This is the operator's face of a resin metering console. It lies on a 45 degree frame 850 mm wide and 279 mm long, and may stand up to 10 mm over the frame's upper end. Datum: mid-width of the lower edge, y up the slope.

- Frame threads M5: x = 0, ±207, ±414 at y = 11 and 270; x = ±414 at y = 141.
- Touchscreen: opening 215 x 152 at (211, 154).
- Temperature controller: opening 45 x 45 at (-362, 213).
- Four 22 mm control devices: x = 368, y = 62, 118, 172, 228.
- Options, fitted on some machines only: 45 x 45 at (-291, 213), (-362, 97) and (-291, 97); 58 x 86 at (-188, 113), with M4 screws 49 above and below; 22 mm devices at (-219, 213) and (-156, 213). Unused places stay closed to fingers, and a fitter opens them on site with hand tools.
- Gloved hands, resin, solvent wiping.
- Behind the panel are the temperature controller's 230 V terminals, and below it, through an opening in the deck, the cabinet's mains electrics.
- 150 a year.

Everything on this panel is an opening in a flat sheet, so it is laser-cut from 1.5 mm stainless steel 304, which bears solvent and needs no paint. It measures 850 x 283 mm and is held round its rim by twelve screws in 5.5 mm holes.

The option places decide the rest. Separate blanking plates would add parts and screws. Instead each option's outline is slit 1.5 mm wide and its blank left standing: rectangular ones on four tabs 3 mm wide, round ones on two. A fitter locks the mains off and takes the panel off, so that no filings fall on the electrics. He cuts the tabs, files their stubs flush and has the finished opening, and one panel serves every version. Left open, the slits and the two M4 holes of an unused place would let solvent from a wet wipe run down this slope on to the mains electrics. So once the panel is brushed and degreased, each option place is sealed on the back with its own patch of polyester tape with silicone adhesive, which cannot short the terminals if it comes loose. The patches reach 10 mm past every slit and both holes. The fitter peels one off where he opens a place, and the others stay sealed. Even so the panel may be wiped but not sprayed.

Round holes for control devices are 22.3 mm. The sheet is too large to tumble, so the rim and the outer edges of the cut-outs are broken by 0.3 mm with a brush; the plain round holes stay sharp.

The part in build123d (millimetres):

```python
"""Console panel."""

from functools import cache
from build123d import *

UP = (0, 0, 1)
RIGHT = (1, 0, 0)
BACK = (0, 1, 0)
CUT = Mode.SUBTRACT


def both(size, middle=0):
    return middle - size, middle + size


def grid(xs, ys):
    return [(x, y) for x in xs for y in ys]


CLEAR = {3: 3.4, 4: 4.5, 5: 5.5, 6: 6.6, 8: 9, 16: 17.5}
THIN = 1.5
EDGE_BREAK = 0.3
CABINET_W = 850
CONSOLE_L = 283
CONSOLE_SCREWS = grid((-414, -207, 0, 207, 414), (11, 270)) + grid(both(414), [141])
SCREEN_AT, THERMOSTAT_AT, BUTTON_X, BUTTON_ROWS = (211, 154), (-362, 213), 368, (62, 118, 172, 228)
BLANKS = [(-291, 213, 45, 45), (-362, 97, 45, 45), (-291, 97, 45, 45), (-188, 113, 58, 86)]  # x, up the slope, width, height
ROUND_BLANKS, SLIT = grid((-219, -156), [213]), 1.5
BLANK_TAB = 3


def at(x=0, y=0, z=0, up=UP, along=None):
    """A place whose z points along up, and whose x along along."""
    return Location(Plane((x, y, z), along or (BACK if abs(up[0]) == 1 else RIGHT), up))


def on(points, z=0, up=UP, origin=(0, 0)):
    return [at(origin[0] + x, origin[1] + y, z, up) for x, y in points]


def slab(width, height, zs, corner=0, places=((0, 0),), plane=Plane.XY, mode=Mode.ADD):
    with BuildSketch(plane.offset(zs[0])) as outline:
        with Locations(*places):
            RectangleRounded(width, height, corner) if corner else Rectangle(width, height)
    extrude(outline.sketch, amount=zs[1] - zs[0], dir=plane.z_dir, mode=mode)


def rod(diameter, zs, places=(Location(),), mode=Mode.ADD):
    with Locations(*[place * Pos(0, 0, sum(zs) / 2) for place in places]):
        Cylinder(diameter / 2, abs(zs[1] - zs[0]), mode=mode)


def drill(diameter, places, depth):
    rod(diameter, (-depth, 0), places, CUT)


def break_flat(panel, size, outside=UP):
    """Breaks a flat panel's rim on both faces, and its vents and cut-outs on the outer one. Round holes stay sharp for what is clinched or seated in them."""
    if size:
        inner, outer = panel.faces().filter_by(Axis.Z).sort_by(Axis((0, 0, 0), outside))
        loops = [inner.outer_wire(), outer.outer_wire(), *(wire for wire in outer.inner_wires() if len(wire.edges()) > 1)]
        chamfer([edge for wire in loops for edge in wire.edges()], size)


@cache
def make_console_panel(edge_break=EDGE_BREAK):
    with BuildPart() as panel:
        slab(CABINET_W, CONSOLE_L, (-THIN, 0), 2, [(0, CONSOLE_L / 2)])
        slab(215, 152, (-THIN, 0), 0, [SCREEN_AT], mode=CUT)  # seven-inch screen
        slab(45, 45, (-THIN, 0), 0, [THERMOSTAT_AT], mode=CUT)  # IEC 61554, 48 x 48
        drill(22.3, on(grid([BUTTON_X], BUTTON_ROWS)), THIN)  # IEC 60947-5-1
        drill(CLEAR[5], on(CONSOLE_SCREWS), THIN)
        drill(CLEAR[4], on(grid([BLANKS[-1][0]], both(49, BLANKS[-1][1]))), THIN)
        # Tape on the back seals the slits and the M4 holes of each unused place
        with BuildSketch():  # blanks for options: slit round, and left on four tabs, the round ones on two
            for x, y, width, height in BLANKS:
                with Locations((x, y)):
                    Rectangle(width, height)
                    Rectangle(width - 2 * SLIT, height - 2 * SLIT, mode=CUT)
                    Rectangle(width, BLANK_TAB, mode=CUT)
                    Rectangle(BLANK_TAB, height, mode=CUT)
            with Locations(*ROUND_BLANKS):
                Circle(22.3 / 2)
                Circle(22.3 / 2 - SLIT, mode=CUT)
                Rectangle(24, BLANK_TAB, mode=CUT)
        extrude(amount=THIN, both=True, mode=CUT)
        break_flat(panel, edge_break)
    return panel.part


result = make_console_panel()
```
